A thumb on this part opens a spring clamp for a mains wire, and letting go closes it. There are five in a product, so 100,000 a year.

Datum: the terminal housing's lower rear edge; depth d forward, height h up, in mm. The housing's front is at d 16. Its slot, 1.8 wide and h 5.6 to 17, lies along one side wall, which closes the housing only after this part is in. Inside are a floor at h 5.6 and, above h 17, a step at d 9.5 that can stop the part from falling out.

The clamp's leaf, 5.4 wide, lies next to the slot. It starts in a bow of 1.5 outer radius, centred at d 3.3, h 4.5. From there its lower face slopes up from d 4.2, h 3.3 to a contact wall at d 14.2, at 55° to the wire. The wire stands upright at d 11.4 to 14.1. The leaf must be pushed back until it clears the wire, about 2.8 at its tip.

A cover with its face at d 19 and its inner face at d 17.2 has a window 9 wide and 11 high, centred on the leaf's width and at h 7.5. Someone will push with 100 N.

The push has to pass beside the wire, not through it. A flat stem, 1.5 mm thick, therefore runs through the slot and along the side wall. Behind the wire, a lug as wide as the leaf stands out from it and pushes the leaf back. The lug's top corner is rounded to 0.5 mm, where the leaf slides on it.

The stem's blade is tall enough to wall in the wire's side through the whole stroke, so strands can't stray. Its rear part rises to h 19.5 and catches behind the step, which keeps the button in.

Outside, a block meets the housing after 2.9 mm, so a hard push goes into the front wall and not into the leaf. The narrowest place on the way is a 3 × 3 mm neck: 100 N / 9 mm² = 11 MPa. The head is 6.8 mm square, clears the window all round and stands 3 mm proud of the cover.

PBT-GF30 V0 is stiff enough for the thin stem, takes up little water and moulds in one shot.

The model, in CadQuery:

```python
"""Push button. The brief's d runs along -Y and its h along +Z; x = 0 is the middle of the leaf's width."""

from math import cos, radians, sin, tan
import cadquery as cq

DRAFT = 0.5  # the mouldings' upright walls lean by this
PLAY = 0.2  # of moulded fits
POLE_X = -4.5
POLE_D = 16
POLE_WALL = 1
LEAF_SEAT = 3
DECK = 5.6
WIRE_STOP = 17
BORE = 2.7
LEAF_T = 0.3
LEAF_W = 5.4
LEAF_R = 1.2
BITE = 55
CONTACT_T = 0.8
NECK = 3
BUTTON, BUTTON_Z, BUTTON_OUT, BLOCK_W, BLOCK_H, BLOCK_OUT = 7, 7.5, 22, 4.5, 6, 20.4
STEM, STEM_TOP, LUG_R, LUG_Y, STROKE = 1.5, 12.3, 0.5, 10.65, 2.9
BOW = LEAF_R + LEAF_T
BOW_Y, BOW_Z = POLE_WALL + CONTACT_T + BOW, LEAF_SEAT + BOW
POLE_FRONT = POLE_D - POLE_WALL
CLAMP_Y, STEP_Y = POLE_FRONT - CONTACT_T, (POLE_D + NECK) / 2
ENTRY_AT = CLAMP_Y - BORE / 2 - 0.1
LUG_Z = BOW_Z + (LUG_Y - BOW_Y) / tan(radians(BITE)) - (BOW + LUG_R) / sin(radians(BITE))


def span(plane, u0, u1, v0, v1):
    """A rectangle from u0 to u1 and v0 to v1 on the given workplane."""
    return plane.moveTo((u0 + u1) / 2, (v0 + v1) / 2).rect(abs(u1 - u0), abs(v1 - v0))


middle = cq.Workplane("YZ")
stem = cq.Workplane("YZ", origin=(POLE_X + PLAY, 0, 0))
shoulder, low, high = POLE_D + STROKE, BUTTON_Z - BLOCK_H / 2, BUTTON_Z + BLOCK_H / 2
foot, rear = DECK + 0.05, POLE_WALL + STROKE + 0.3

# head
head = (
    cq.Workplane("XZ")
    .center(0, BUTTON_Z)
    .rect(BUTTON - 0.2, BUTTON - 0.2)
    .extrude(BUTTON_OUT)
    .edges("|Y")
    .chamfer(1.2)
    .edges("|Y")
    .fillet(1)
)
button = (
    span(middle, -BUTTON_OUT, 1 - BUTTON_OUT, BUTTON_Z - BUTTON / 2, BUTTON_Z + BUTTON / 2)
    .extrude(BUTTON / 2, taper=DRAFT)
    .mirror("YZ", union=True)
    .intersect(head)
)

# neck
button = button.union(
    span(middle, 0.5 - BUTTON_OUT, 0.5 - BLOCK_OUT, BUTTON_Z - 1.5, BUTTON_Z + 1.5).extrude(1.5, both=True)
)

# block, which meets the pole at the end of the stroke
block = cq.Workplane("YZ", origin=(-BLOCK_W / 2, 0, 0))
button = button.union(span(block, -BLOCK_OUT, -shoulder, low, high).extrude(BLOCK_W, taper=DRAFT))
button = button.cut(
    span(cq.Workplane("XY", origin=(0, 0, high)), -1.1, 1.1, 0.45 - BLOCK_OUT, -shoulder - 0.45).extrude(-0.8)
)
button = button.union(
    span(stem, -shoulder - STEM, -shoulder, foot, high).extrude(-BLOCK_W / 2 - POLE_X - PLAY)
)

# stem; its blade walls the wire's side all through the stroke, and its raised rear keeps the button in
blade = PLAY - CLAMP_Y - STROKE
button = button.union(
    stem.polyline(
        [
            (-shoulder, foot),
            (-rear, foot),
            (-rear, WIRE_STOP + 2.5),
            (-STEP_Y - 0.05, WIRE_STOP + 2.5),
            (-STEP_Y - 0.05, WIRE_STOP - 0.1),
            (blade, WIRE_STOP - 0.1),
            (blade, STEM_TOP),
            (-shoulder, STEM_TOP),
        ]
    )
    .close()
    .extrude(STEM)
)

# lug that slides on the deck, behind the wire, and lifts the leaf
nose, top, front = LUG_Y - LUG_R * tan(radians(30)), LUG_Z + LUG_R, ENTRY_AT - BORE / 2
lug = (
    cq.Workplane("YZ", origin=(POLE_X + PLAY + STEM, 0, 0))
    .moveTo(-front, foot)
    .lineTo((top - foot) * tan(radians(30)) - nose, foot)
    .lineTo(LUG_R * cos(radians(30)) - LUG_Y, LUG_Z + LUG_R * sin(radians(30)))
    .threePointArc(
        (LUG_R * cos(radians(60)) - LUG_Y, LUG_Z + LUG_R * sin(radians(60))),
        (-LUG_Y, top),
    )
    .lineTo(-front, top)
    .close()
    .extrude(LEAF_W, taper=DRAFT)
)

result = button.union(lug)
```
